A benchtop screwdriving machine needs one cover for its deck and its front side walls, which a fitter can lift and draw out forwards while the bridge stays standing; 200 are needed a year. Sizes are from the centre line, the bench, and a line 10 mm behind the joint with the console: the bed plate is 683 wide, with M4 threads in its edges 21 up at -3, 169 and 337; the deck's supports end 163.5 up; the columns fill x = 318 to 343 from 346.5 to 469.5 back; and separate corners cover what lies behind them outside x = 300, as far as the rear at 592. Two carriages, 80 wide at x = ±182, run through the deck from 16 to 486, a 100 x 80 circuit board at 326 must be reachable from above, and an 80 mm fan stands inside the left wall at 141, 84 up. The deck is held by M3 screws at x = ±130 and ±234, at -4, 570.5 and 582.5, and at x = ±250 and ±285, at 390. It also takes M4 screws at x = ±162 and ±202, at -4 and 582.5, for the strips that cover the carriages' slots; M3 nuts at x = 0, at 276 and 376, for the hatch over the board; the screw presenter's M5 screws at x = ±65, at 267 and 385; 14.5 mm spigots for lifting eyes at x = ±321, at 19; a hex key for the belt idlers' screws at x = -130.5 and 233.5, at 24; and a cable at x = 0, at 452. Two 12 mm sockets sit in the left wall at 261 and 300, 76 up. There is mains gear inside, so an M4 screw at x = 66, at 572, earths the cover. An M4 pan head stands 3.1 proud of each column's front face at x = ±324, 177 up.

The cover carries little but must slide past the columns, so its outline matters more than its strength. I cut it by laser from 1.5 mm steel, make two bends of 10 mm outside radius, and powder coat it, with a 12 mm spot masked on the deck's underside round the earth screw's hole, so that the earth joint is metal to metal; no special tool is needed.

The side walls end at 346.2, just ahead of the columns. Between the columns the deck is 635.4 wide, and behind them 599.4. Both pass through the 636 mm gap, so the cover lifts and comes out forwards once the screw 177 up in each column's front face is out; its head would catch the deck's edge by 2.8 mm. Walls running on behind the columns would lock it in.

Each slot is 84 x 485 mm: 2 mm clear beside the carriage, and at least 7 mm at its ends. An opening of 104 x 88 mm gives access to the board. A field of 61 holes of 3 mm in each wall lets the fan's air through.

CAD program (FreeCAD, mm):

```python
"""Shell. The deck, and both sides up to the columns; it lifts and draws out to the front under the finished bridge."""

import FreeCAD as App
import Part
from FreeCAD import Vector


def pair(apart, middle=0):
    return (middle - apart / 2, middle + apart / 2)


def row(count, pitch, middle=0):
    return tuple(middle + (k - (count - 1) / 2) * pitch for k in range(count))


def grid(firsts, seconds):
    return [(a, b) for a in firsts for b in seconds]


def shifted(spots, a, b):
    return [(u + a, v + b) for u, v in spots]


def honeycomb(middle, side, pitch, rise):
    """A hexagonal field of vent holes with `side` holes along each edge."""
    return [(u, middle[1] + k * rise) for k in range(1 - side, side) for u in row(2 * side - 1 - abs(k), pitch, middle[0])]


CLEARANCE = {3: 3.4, 4: 4.5, 5: 5.5, 6: 6.6, 8: 9}
CLINCH_HOLE = 4.2  # M3 self-clinching nut
SKIN = 1.5
SEAM_GAP = 0.3
FOOT_H = 15
BED_T = 12
HALF, DECK, DECK_R = 343, 165, 10
UNDER_DECK = DECK - SKIN
SEAM = -10
REAR = 592
EDGE_Z = FOOT_H + BED_T / 2
SHELL_SCREWS = grid((-3, 169, 337), [EDGE_Z])
CORNER_IN = 300  # where the rear corners meet the deck
HATCH_Y = 326
HATCH_CUT = (104, 88)
HATCH_SCREWS = grid([0], pair(100, HATCH_Y))
FAN_AT = (141, 84)
VENT_D = 3
SHELL_VENTS = honeycomb(FAN_AT, 5, 10, 8.7)
SIDE_SOCKETS, SIDE_SOCKET_D = grid((261, 300), [76]), 12
LIFT_X = 321
LIFT_Y = (19, 569)
LIFT_HOLE = 16
DECK_GROMMET, GROMMET_HOLE = [(0, 452)], 8
COLUMN_X = 328
COLUMN_Y = 408
CORE_T = 20
CORE_W = 120
COLUMN_IN = COLUMN_X - CORE_T / 2
BRACKET_REACH, BRACKET_ROWS = (33, 68), pair(36)
IDLER_SCREWS = grid([15.5], pair(25))
Y_AXES = pair(364)
Y_SEAT = 130
Y_BED_Y = (-21, REAR - SKIN)
Y_BELT_X = 39
Y_IDLER = 39.5
END_BLOCK = (116, 25, UNDER_DECK - Y_SEAT)
END_BLOCKS = (Y_BED_Y[0] + END_BLOCK[1] / 2, Y_BED_Y[1] - END_BLOCK[1] / 2)
END_ROWS, END_DECK_X, END_SUPPORT_X = (-7.5, 4.5), pair(104), pair(40)
DECK_SLOT = (84, (8, 493))
SUPPORTS = tuple(y + END_ROWS[1] for y in END_BLOCKS)
PRESENTER_AT = (0, 206, 206)
PRESENTER = (120, 204, 146)
STAND_T = 10
STAND_X, STAND_FEET = pair(PRESENTER[0] + STAND_T), (61, 179)
STAND_POSTS = grid(STAND_X, [PRESENTER_AT[1] + y for y in STAND_FEET])
SHELL_EARTH_AT = (66, 572)


def on_y_axes(spots):
    return [spot for x in Y_AXES for spot in shifted(spots, x, 0)]


DECK_BRACKET_SCREWS = grid([side * (COLUMN_IN - reach) for side in (-1, 1) for reach in BRACKET_REACH], [COLUMN_Y + BRACKET_ROWS[0]])
DECK_SCREWS = on_y_axes(grid(END_DECK_X, (SUPPORTS[0], END_BLOCKS[1] + END_ROWS[0], SUPPORTS[1]))) + DECK_BRACKET_SCREWS
WAYS = {"+X": (1, 0, 0), "-X": (-1, 0, 0), "+Y": (0, 1, 0), "-Y": (0, -1, 0), "+Z": (0, 0, 1), "-Z": (0, 0, -1)}


def seats(way, level, spots):
    """Places on the face that looks toward `way` at `level`; each spot gives the other two coordinates in the order x, y, z."""
    axis = "XYZ".index(way[1])
    return [(Vector(*spot[:axis], level, *spot[axis:]), Vector(*WAYS[way])) for spot in spots]


def block(xs, ys, zs):
    size = [abs(ends[1] - ends[0]) for ends in (xs, ys, zs)]
    return Part.makeBox(*size, Vector(min(xs), min(ys), min(zs)))


def patch(firsts, seconds, radius):
    """A rectangular opening through the deck, from edge to edge, with rounded corners."""
    body = block(firsts, seconds, (UNDER_DECK, DECK))
    upright = [e for e in body.Edges if abs(e.Vertexes[0].Z - e.Vertexes[1].Z) > 0.1]
    return body.makeFillet(radius, upright)


def bore(places, d, depth):
    return [Part.makeCylinder(d / 2, depth, at, out * -1) for at, out in places]


def clearance(places, screw, depth):
    return bore(places, CLEARANCE[screw], depth)


def arch(half, top, radius):
    """A block over the full length of the shell, with its two long upper edges rounded."""
    body = block((-half, half), (SEAM, REAR), (FOOT_H, top))
    bends = [e for e in body.Edges if abs(e.CenterOfMass.x) > half - 0.01 and e.CenterOfMass.z > top - 0.01]
    return body.makeFillet(radius, bends)


COLUMN_GAP = pair(CORE_W + 2 * SKIN + 2 * SEAM_GAP, COLUMN_Y)


def swapped(spots):
    """Spots of a belt axis's frame in a Y axis's, where the belt's x points to the front."""
    return [(across, -along) for along, across in spots]


shell = arch(HALF, DECK, DECK_R).cut(arch(HALF - SKIN, UNDER_DECK, DECK_R - SKIN))
for side in (-1, 1):
    shell = shell.cut(block((side * (COLUMN_IN - SEAM_GAP), side * HALF), COLUMN_GAP, (FOOT_H, DECK)))
    shell = shell.cut(block((side * (CORNER_IN - SEAM_GAP), side * HALF), (COLUMN_GAP[1] - SEAM_GAP, REAR), (FOOT_H, DECK)))

openings = [patch(pair(DECK_SLOT[0], x), DECK_SLOT[1], 3) for x in Y_AXES]
openings.append(patch(pair(HATCH_CUT[0]), pair(HATCH_CUT[1], HATCH_Y), 3))
openings += clearance(seats("+Z", DECK, DECK_SCREWS), 3, SKIN)
openings += clearance(seats("+Z", DECK, on_y_axes(grid(END_SUPPORT_X, SUPPORTS)) + [SHELL_EARTH_AT]), 4, SKIN)
openings += bore(seats("+Z", DECK, HATCH_SCREWS), CLINCH_HOLE, SKIN)
openings += bore(seats("+Z", DECK, on_y_axes(shifted(swapped(IDLER_SCREWS[1:]), Y_BELT_X, Y_IDLER))), 6, SKIN)  # for the idler's key
openings += clearance(seats("+Z", DECK, STAND_POSTS), 5, SKIN)
openings += bore(seats("+Z", DECK, grid(pair(2 * LIFT_X), LIFT_Y[:1])), LIFT_HOLE, SKIN)
openings += bore(seats("+Z", DECK, DECK_GROMMET), GROMMET_HOLE, SKIN)
openings += clearance(seats("+X", HALF, SHELL_SCREWS) + seats("-X", -HALF, SHELL_SCREWS), 4, SKIN)
openings += bore(seats("+X", HALF, SHELL_VENTS) + seats("-X", -HALF, SHELL_VENTS), VENT_D, SKIN)
openings += bore(seats("-X", -HALF, SIDE_SOCKETS), SIDE_SOCKET_D + 0.2, SKIN)

result = shell.cut(openings).removeSplitter()
Part.show(result)
```
